A spray drone of 15.8 kg, full, stands on two skids. This is the left one.

Datum: the ground under the aircraft's centre; x rearward, y to the right, z up.

1. It fits over two spigots, 16.8 mm across and 38 mm long. They start at (±116.4, -97.9, 221.8) and point outward and down along (±0.748, -0.332, -0.574). Each belongs to a leg root of its own. As the spigots point apart, both roots are pushed into the tube and bolted there first, and only then screwed up under the deck.
2. An M4 bolt crosses each spigot 20 mm from its start, level and square to it.
3. Two rubber feet of 19 mm bore, 26 mm long, are stretched on by 1 mm. They sit at x = -168 and 254, y = -217, on a centre line 15 mm above the ground.
4. In a hard landing it must bend before the spigots, which bear 112 N m.
5. It gets wet with crop chemicals.
6. 1,000 a year.

The feet ask for a round 20 mm bar and the spigots for a hollow end, so one bent tube does the whole job without a joint. I choose 6061-T6, 20 x 1.5 mm. Its 17 mm bore slides over the spigots with 0.1 mm all round.

The section modulus is 375 mm³. At 240 MPa the tube yields at 90 N m, below the spigots' 112 N m, so the skid gives way first.

Both legs and the ground run lie in one plane that leans outward by 30°. The tube therefore needs no twist between bends. All three bends have a 45 mm centre-line radius and share one set of tooling: 63° and 76° at the front, 138° at the rear. They leave about 447 mm straight along the ground for the feet.

At this radius the outside of each bend stretches by 10/45, or 22%. 6061 in its T6 state breaks at about 10% and would crack. The tube is therefore bent over a mandrel soon after quenching, while it is still soft, and aged to T6 afterwards.

A 4.1 mm hole crosses each end, 20 mm in, for the bolt. Anodising protects the tube from the spray.

CAD program (CadQuery, mm):

```python
"""Left skid."""

import math
import cadquery as cq

ARM_Z = 266
FRAME_H = 47
BELLY = ARM_Z - FRAME_H / 2
SKID_D, SKID_WALL, SKID_R, SKID_Z, LEG_X, LEG_SLOPE, KNEE_Z, HEEL_X = 20, 1.5, 45, 15, 89.5, 37.5, 122, -215
LEG_Y = 86
SKID_LEAN = 30
COLLAR_L = 36
LEG_BOLT_AT = 56


def tangent(degrees):
    return math.tan(math.radians(degrees))


def bent_tube(d, bore, points, radius):
    path = cq.Wire.makePolygon(points).fillet(radius)
    start = cq.Plane(origin=points[0], normal=points[1] - points[0])
    return cq.Workplane(start).circle(d / 2).circle(bore / 2).sweep(path)


def skid_spot(x, z):
    """A point of the right skid's centre line."""
    return cq.Vector(x, LEG_Y + (BELLY - z) * tangent(SKID_LEAN), z)


def leg_spot(end, z):
    return skid_spot(end * (LEG_X + (BELLY - z) / tangent(LEG_SLOPE)), z)


def leg_way(end):
    return (leg_spot(end, 0) - leg_spot(end, BELLY)).normalized()


def skid_points():
    top = BELLY + COLLAR_L * leg_way(1).z
    return [leg_spot(-1, top), leg_spot(-1, KNEE_Z), skid_spot(HEEL_X, SKID_Z), leg_spot(1, SKID_Z), leg_spot(1, top)]


def leg_bolt(end):
    """A level bolt hole square across the leg."""
    way = leg_way(end)
    place = cq.Plane(origin=leg_spot(end, BELLY) + way * LEG_BOLT_AT, normal=cq.Vector(0, 0, 1).cross(way))
    return cq.Workplane(place).circle(4.1 / 2).extrude(12, both=True)


right_skid = (
    bent_tube(SKID_D, SKID_D - 2 * SKID_WALL, skid_points(), SKID_R)
    .cut(leg_bolt(-1))
    .cut(leg_bolt(1))
)

result = right_skid.mirror("XZ")
```
